A small pinion has to run between two brass bushes in a servo and carry the wheel that drives it.

Zero is the top face of the lower bush; the upper bush starts at 4.7. Both have a 2 mm bore, 2.2 mm long. The wheel's hub takes the height from 0.05 to 2.0. Above it, from 2.25 to 4.65, the pinion drives a wheel with 33 teeth, module 0.4, 20°, shift -0.14, at 8.7 mm between axes. We want 3.3:1.

At stall it passes 0.30 N·m. It turns at up to 920 rpm in grease. No pin can go through from below, since the motor's own pinion is there. The shop grinds outside diameters but no bore under 3 mm.

With no through pin, the pinion brings its own axle: teeth and two journals are one piece of 16MnCr5. This also keeps the 3.32 mm root solid, where a 2 mm bore would leave only 0.66 mm under teeth that carry up to 150 N.

The ratio gives ten teeth. A shift of +0.4 strengthens their roots and, with the wheel's shift, suits the 8.7 mm centres. The tips are turned to 5.0 mm.

The toothed part is 4.6 mm long, which leaves 0.1 mm between the bushes. Over its lower 1.95 mm the teeth are turned down to 4.3 mm, and the driving wheel's hub grips them like a spline.

The journals are 1.98 mm and 2 mm long, with 0.2 mm chamfers. After case-hardening, journals and hub seat are ground, so that they run true to each other.

The model, in build123d:

```python
"""Second pinion. It stands on the foot of its lower journal at z = 0, which is 1.95 below the top face of the lower bush.

Heights named _Z count from a seam of the servo's case, 5.25 below that face.
"""

import math
from collections import namedtuple
from build123d import *

LEAD_IN = 0.2
PRESSURE_ANGLE, BACKLASH = 20, 0.015  # each tooth is thinned by this
Teeth = namedtuple("Teeth", "module count shift topped thinned", defaults=[0, BACKLASH])  # topped: turned off the tips, in modules, so that they keep a land
PINION_2 = Teeth(0.4, 10, 0.4, 0.15)
ROOT_ROUND = 0.3  # height of the rounded root, in modules
WHEEL_3_W = 2.4
OUTPUT_W = 4.2
STUB_2 = 4.3
PIN_PLAY = 0.02
END_PLAY = 0.05
WHEEL_GAP = 0.25
PIN_BORE = 2  # of the two brass bushes
PIN_D = PIN_BORE - PIN_PLAY
JOURNAL_L = 2  # the second pinion is too small for a bore, so it is cut on its own spindle
BUSH_PROUD = 0.15
SEAM_GAP = 0.4
DECK_Z = -SEAM_GAP
POST_Z = 5.1
GEAR_1_Z = DECK_Z + BUSH_PROUD + END_PLAY
PINION_1_L = 3
OUTPUT_Z = GEAR_1_Z + PINION_1_L + WHEEL_GAP
BELL_Z = OUTPUT_Z + OUTPUT_W
WHEEL_3_Z = BELL_Z + WHEEL_GAP
GEARS_TOP_Z = WHEEL_3_Z + WHEEL_3_W
PINION_2_Z = POST_Z + BUSH_PROUD + END_PLAY
UP = (Align.CENTER, Align.CENTER, Align.MIN)


def polar(r, degrees):
    return r * math.cos(math.radians(degrees)), r * math.sin(math.radians(degrees))


def tip_d(teeth):
    return teeth.module * (teeth.count + 2 + 2 * teeth.shift - 2 * teeth.topped)


def root_d(teeth):
    return teeth.module * (teeth.count - 2.5 + 2 * teeth.shift)


def gear_outline(teeth, tip=None, root=None, thicker=0):
    """Involute spur teeth, the first on +X."""
    alpha = math.radians(PRESSURE_ANGLE)
    base = teeth.module * teeth.count / 2 * math.cos(alpha)
    top, foot, pitch = (tip or tip_d(teeth)) / 2, (root or root_d(teeth)) / 2, 360 / teeth.count
    thick = (math.pi / 2 + 2 * teeth.shift * math.tan(alpha) + (thicker - teeth.thinned) / teeth.module) / teeth.count

    def half(r):
        roll = math.acos(min(1, base / r))
        return math.degrees(thick + math.tan(alpha) - alpha - math.tan(roll) + roll)

    low = foot + ROOT_ROUND * teeth.module
    flank = [low + (top - low) * k / 5 for k in range(6)]
    with BuildSketch() as outline:
        with BuildLine():
            for a in (k * pitch for k in range(teeth.count)):
                Spline([polar(r, a - half(r)) for r in flank])
                ThreePointArc(polar(top, a - half(top)), polar(top, a), polar(top, a + half(top)))
                Spline([polar(r, a + half(r)) for r in reversed(flank)])
                ThreePointArc(polar(low, a + half(low)), polar(foot, a + pitch / 2), polar(low, a + pitch - half(low)))
        make_face()
    return outline.sketch


def pinion(teeth, length, stub, stub_l):
    """A pinion whose teeth are turned down from z = 0 to stub_l, where its wheel sits."""
    with BuildPart() as part:
        extrude(gear_outline(teeth), length)
        with BuildSketch(Plane.XZ):
            r = stub / 2
            Polygon((r - 2 * LEAD_IN, -LEAD_IN), (stub, -LEAD_IN), (stub, stub_l), (r, stub_l), (r, LEAD_IN), align=None)
        revolve(axis=Axis.Z, mode=Mode.SUBTRACT)
    return part.part


def gear_pin(length):
    with BuildPart() as part:
        Cylinder(PIN_D / 2, length, align=UP)
        chamfer(part.edges().filter_by(GeomType.CIRCLE), LEAD_IN)
    return part.part


length = GEARS_TOP_Z - PINION_2_Z
with BuildPart() as part:
    add(gear_pin(length + 2 * JOURNAL_L))
    with Locations((0, 0, JOURNAL_L)):
        add(pinion(PINION_2, length, STUB_2, BELL_Z - PINION_2_Z))

result = part.part
```
